A drone's battery pack needs a lower housing for its cells, 600 a year. The cell block weighs 4.5 kg and measures 195 x 112 x 102 mm. The pack drops by hand into a well whose inside is 220.9 x 120.9 mm at the floor and opens upward by 1 degree a side. At one end the well has two upright ribs, 11.2 mm wide at 38 mm either side of the middle. Their faces stand 102.4 mm from the pack's centre, and they end 75.5 mm above the floor; they must refuse a pack that is turned round.

A plug of 12.4 x 46.4 mm stands in the floor, 100 mm from the centre toward the ribs. A lid closes the top, 111 mm above the floor, and is joined for good. The housing must not feed a flame, and must bear lifting and a 3 g landing.

The housing is a deep open box, so I mould it in flame-retardant PC-ABS, which also welds to a lid of the same plastic. The wall is 1.6 mm. In a landing the well's floor backs it up, so only lifting puts the cells' 45 N on the floor alone.

The sides taper by 1 degree. That frees the mould, and it matches the well: the pack starts loose and ends with 0.4 mm of play all round. It measures 224 x 124 mm at the top and about 220 x 120 mm at the floor.

Two grooves, 12 mm wide at the floor, run up the plug end and take the well's ribs. They end 78 mm above the floor, just past the ribs. The other end has none, so a turned pack stands on the ribs and cannot reach its plug. The cells sit toward that plain end, which leaves room beside them for the plug and its leads. The plug's window has 0.2 mm of play all round.

The part in build123d (millimetres):

```python
"""Battery case. Heights count from the top of the pack's lid: the case's rim is at z = -12 and its underside at z = -123. The plug's end is at -x."""

import math
from build123d import *

BOTH = (-1, 1)
DRAFT = 1
ROOF_Z = 201
BEAM_TOP = 151
PACK, PACK_RADIUS, PACK_DEPTH, PACK_SKIRT, PACK_WALL, PACK_DRAFT = (224, 124), 14, 123, 12, 1.6, DRAFT
PLUG = (12, 46, 12)
PLUG_X = -100
PLUG_RADIUS = 2.5
PACK_KEY, PACK_KEY_Y = (20, 12), 38  # grooves in the case and ribs in the well refuse a battery that is turned round
WELL_EAR_T = 2.5


def tan(degrees):
    return math.tan(math.radians(degrees))


def pad(size, radius, at=(0, 0), grow=0, on=Plane.XY):
    """A rectangle with round corners, grown all round."""
    with BuildSketch(on) as outline:
        with Locations(at):
            RectangleRounded(size[0] + 2 * grow, size[1] + 2 * grow, radius + grow)
    return outline.sketch


def drafted(size, radius, at, z0, z1, draft=DRAFT):
    """A block with round corners that has its size at z0 and narrows toward z1."""
    with BuildPart() as block:
        loft([pad(size, radius, at, on=Plane.XY.offset(z0)), pad(size, radius, at, -abs(z1 - z0) * tan(draft), Plane.XY.offset(z1))], ruled=True)
    return block.part


def pack_outline(z, grow=0):
    """The pack's outline at a depth; it narrows downward by its draft."""
    return pad(PACK, PACK_RADIUS, grow=grow + (z + PACK_SKIRT) * tan(PACK_DRAFT), on=Plane.XY.offset(z))


def plug_window(z):
    return pad(PLUG, PLUG_RADIUS, (PLUG_X, 0), 0.4, Plane.XY.offset(z))


WELL_TOP = BEAM_TOP - ROOF_Z


def pack_keys(grow, top):
    """Two grooves at the plug's end, which run up from the floor."""
    floor = -PACK_DEPTH - 2 * PACK_WALL
    return [drafted([size + 2 * grow for size in PACK_KEY], 4 + grow, (-PACK[0] / 2, side * PACK_KEY_Y), floor, top) for side in BOTH]


def case_room(wall):
    with BuildPart() as room:
        extrude(pack_outline(-PACK_SKIRT, -wall), amount=wall + PACK_SKIRT - PACK_DEPTH, taper=PACK_DRAFT)
        add(pack_keys(wall, WELL_TOP + 2 * WELL_EAR_T + wall), mode=Mode.SUBTRACT)
    return room.part


with BuildPart() as case:
    add(case_room(0))
    add(case_room(PACK_WALL), mode=Mode.SUBTRACT)
    extrude(plug_window(-PACK_DEPTH), amount=PACK_WALL, mode=Mode.SUBTRACT)

result = case.part
```
